Nine coils of a servo motor have to be joined, three in series to a phase and the phases in star, in a flat space behind the stator. Build 20,000 a year.

Datum: motor axis, angles anticlockwise seen from the shaft end, with 90° toward the connectors. Teeth stand every 40° from 80°. Each has two square pins, 0.8 x 0.8 mm, 3 mm either side of its centreline and 21.5 mm out. Anticlockwise from 80° the coils belong to phases U, W and V in turn, and each coil starts at its clockwise pin. The phase socket's poles are W, U and V, also anticlockwise. A three-pole socket with 0.8 mm solder pins stands at 120°, and a two-pole thermistor socket with 2 mm pegs at 60°. Both have 3 mm pitch, lie across the radius and are centred 18.1 mm out. The thermistor circuit may not touch the winding's.

Room: between the 24 mm rotor bore and an insulating band of 47.2 mm inside diameter. Current is 1.4 A, with peaks of 5.4 A, at 230 V. The assembly is potted in resin afterwards.

A printed board replaces 18 hand-dressed wire ends and makes every motor alike. It is FR4, 1.6 mm thick, etched in four layers so that links of different phases can cross. Resin later fills the gaps at its surface.

The outline is a plain ring, 47 mm outside and 25 mm inside. That leaves 0.1 mm to the band and 0.5 mm to the rotor bore all round.

Eighteen holes of 1.5 mm take the coil pins. A square pin measures 1.13 mm over its corners, so it has 0.18 mm to spare, enough to drop the board over all pins at once although they stand in moulded posts. Three 1.1 mm holes take the phase socket's solder pins.

The thermistor socket stands in two 2.2 mm holes that only locate its pegs. Holes of 2 mm would leave the 2 mm pegs no play, so drilling and moulding tolerances could jam them. At 2.2 mm they have 0.1 mm all round, and 0.8 mm of board remains between the holes. Its leads pass through the pegs and are not soldered to the board.

The model, in FreeCAD:

```python
"""Connection ring. The board that joins three coils in series to a phase, and the phases in star.

Z points to the shaft end; the sockets stand on the rear face, z = 0. The copper isn't drawn.
"""

import FreeCAD as App
import Part
from FreeCAD import Vector
from math import atan, cos, degrees, hypot, radians, sin

TEETH = 9
FIRST_TOOTH = 80  # coil 1; no track has to cross the gap before it, where the thermistor's socket stands
PIN_X = 3
PIN_Y = 21.5
RING_HOLE = 1.5
RING_D, RING_BORE, RING_T = 47, 25, 1.6
PHASE_HEADER, PTC_HEADER = (120, 3), (60, 2)  # angle, poles
HEADER_R = 18.1
HEADER_PITCH = 3
PHASE_HOLE = 1.1
PTC_HOLE = 2.2  # clears the 2 mm pegs by 0.1 all round


def polar(r, angle):
    return Vector(r * cos(radians(angle)), r * sin(radians(angle)), 0)


def header_place(header):
    return App.Placement(polar(HEADER_R, header[0]), App.Rotation(Vector(0, 0, 1), header[0] - 90))


def header_poles(header):
    """Where the contacts of a socket or plug stand along it."""
    return [Vector((k - (header[1] - 1) / 2) * HEADER_PITCH, 0, 0) for k in range(header[1])]


TOOTH_ANGLES = [FIRST_TOOTH - 90 + k * 360 / TEETH for k in range(TEETH)]


def header_holes(header):
    return [header_place(header).multVec(pole) for pole in header_poles(header)]


PIN_R, PIN_ANGLE = hypot(PIN_X, PIN_Y), degrees(atan(PIN_X / PIN_Y))
COIL_ENDS = [(90 + angle - PIN_ANGLE, 90 + angle + PIN_ANGLE) for angle in TOOTH_ANGLES]  # start and finish of each coil

holes = [Part.makeCylinder(RING_BORE / 2, RING_T)]
for ends in COIL_ENDS:
    for angle in ends:
        holes.append(Part.makeCylinder(RING_HOLE / 2, RING_T, polar(PIN_R, angle)))
for header, hole in ((PHASE_HEADER, PHASE_HOLE), (PTC_HEADER, PTC_HOLE)):
    for point in header_holes(header):
        holes.append(Part.makeCylinder(hole / 2, RING_T, point))

ring = Part.makeCylinder(RING_D / 2, RING_T).cut(holes)

result = ring
Part.show(result)
```
